The last gear in a walking toy's drive sits on the crankshaft, a steel hexagon of 2 mm across flats. A child pushes it on from the left end. Positions are from the figure's middle, to the left along the shaft.

An acetal crown wheel drives it. That wheel has 28 teeth, module 1 at a radius of 14 mm, with 20° flanks. They lie between 13.7 and 15.5 mm; their tips are 6.1 mm behind the shaft's axis and their roots 8.3 mm. The shaft must make two turns for one of the crown wheel.

The left crank's journal, 4.4 mm in diameter, comes in from outside and must stop the gear at 20.5 mm. The side plate's inner face is at 25.5 mm. Toward the middle, stay outside 5 mm.

Torque is 36 N mm at 54 rpm. The shaft may float endwise by some tenths of a millimetre without changing the mesh. Plan for 100,000 a year.

Two turns for one of a 28-tooth wheel means 14 teeth. At module 1 their tips reach 8 mm, 0.3 mm short of the crown's roots. The teeth run straight from 12.9 to 24.7 mm, past the crown by 0.8 mm on the inside and by far more outside, so end float leaves the mesh unchanged.

Nylon PA6 runs against the acetal wheel. The tooth force is 36 / 7 = 5.1 N on 1.8 mm of contact, about 10 MPa at the root.

A solid gear would be thick and shrink unevenly, so both ends are hollowed to 8.2 mm round a 2.2 mm web. The outer hollow lets the crank's journal in to its stop at 20.5 mm; the gear's end stays 0.8 mm off the side plate.

A 5.2 mm hub reaches in to 9 mm, which gives the hexagon a seat 11.5 mm long. A funnel leads the shaft in, and only the last 2.9 mm grips, so a child can push it on. It is moulded along its axis.

The model, in CadQuery:

```python
"""Crank pinion. Z runs to the left along the shaft; Z = 0 is halfway along the teeth, 18.8 mm from the figure's middle.

With the shaft turned to CRANK_ANGLE, one tooth points back at the crown wheel.
"""

import math
import cadquery as cq

DRAFT = 1
GRIP = 0.02  # the body of a pressed peg over its socket
LAND = 2.9  # the straight length by which a peg and its socket grip
CRANK_ANGLE = -42
MODULE, PRESSURE_ANGLE, BACKLASH = 1, 20, 0.12
CRANK_TEETH = 14
SHAFT_AF = 2
PINION_L = 11.8
CUP_X = 20.5
HUB_X = 9
SIDE_X = 25.5


def polar(radius, angle):
    return (radius * math.cos(math.radians(angle)), radius * math.sin(math.radians(angle)))


def disc(d, start, end, taper=DRAFT):
    """A round body from Z = start to end, narrowing as it goes."""
    way = 1 if end > start else -1
    plane = cq.Plane(origin=(0, 0, start), xDir=(1, 0, 0), normal=(0, 0, way))
    return cq.Workplane(plane).circle(d / 2).extrude(abs(end - start), taper=taper)


def hexagon(across_flats, start, end):
    return (
        cq.Workplane("XY", origin=(0, 0, start))
        .polygon(6, 2 * across_flats / math.sqrt(3))
        .extrude(end - start)
    )


def half_tooth(radius, teeth):
    """Half the angle that an involute tooth takes at this radius, in radians."""
    pressure = math.radians(PRESSURE_ANGLE)
    here = math.acos(min(MODULE * teeth / 2 * math.cos(pressure) / radius, 1))
    return (math.pi / 2 - BACKLASH / MODULE) / teeth + math.tan(pressure) - pressure - math.tan(here) + here


def gear(teeth, length, turn=0, dedendum=1.25):
    """Involute teeth, the first one pointing at turn; each flank is an arc through three points of the involute."""
    pitch = MODULE * teeth / 2
    base, tip, root = pitch * math.cos(math.radians(PRESSURE_ANGLE)), pitch + MODULE, pitch - MODULE * dedendum
    middle = (base + tip) / 2

    def half(radius):
        return math.degrees(half_tooth(radius, teeth))

    profile = cq.Workplane("XY", origin=(0, 0, -length / 2))
    for k in range(teeth):
        at = turn + 360 * k / teeth
        start = polar(root, at - half(base))
        profile = profile.lineTo(*start) if k else profile.moveTo(*start)
        profile = (
            profile.lineTo(*polar(base, at - half(base)))
            .threePointArc(polar(middle, at - half(middle)), polar(tip, at - half(tip)))
            .lineTo(*polar(tip, at + half(tip)))
            .threePointArc(polar(middle, at + half(middle)), polar(base, at + half(base)))
            .lineTo(*polar(root, at + half(base)))
        )
    return profile.close().extrude(length)


CUP_MOUTH = SIDE_X - 0.8  # the pinion stays clear of the side plate
PINION_X = CUP_MOUTH - PINION_L / 2


def shaft_seat(part, mouth, floor):
    """A funnel and a close hexagon lead the crankshaft into the land that grips it; the whole length carries the torque."""
    return (
        part.cut(disc(SHAFT_AF + 0.8, mouth, mouth + 0.8, taper=30))
        .cut(hexagon(SHAFT_AF + 0.03, mouth, floor - LAND))
        .cut(hexagon(SHAFT_AF - GRIP, floor - LAND, floor).edges("|Z").fillet(0.6))
    )


def make_crank_pinion():
    floor, hub = CUP_X - PINION_X, HUB_X - PINION_X
    part = (
        gear(CRANK_TEETH, PINION_L, turn=-CRANK_ANGLE)
        .cut(disc(8.2, PINION_L / 2, floor))
        .cut(disc(8.2, -PINION_L / 2, floor - 2.2))
        .union(disc(5.2, floor - 2.2, hub).faces("<Z").edges().fillet(0.4))
    )
    return shaft_seat(part, hub, floor)


result = make_crank_pinion()
```
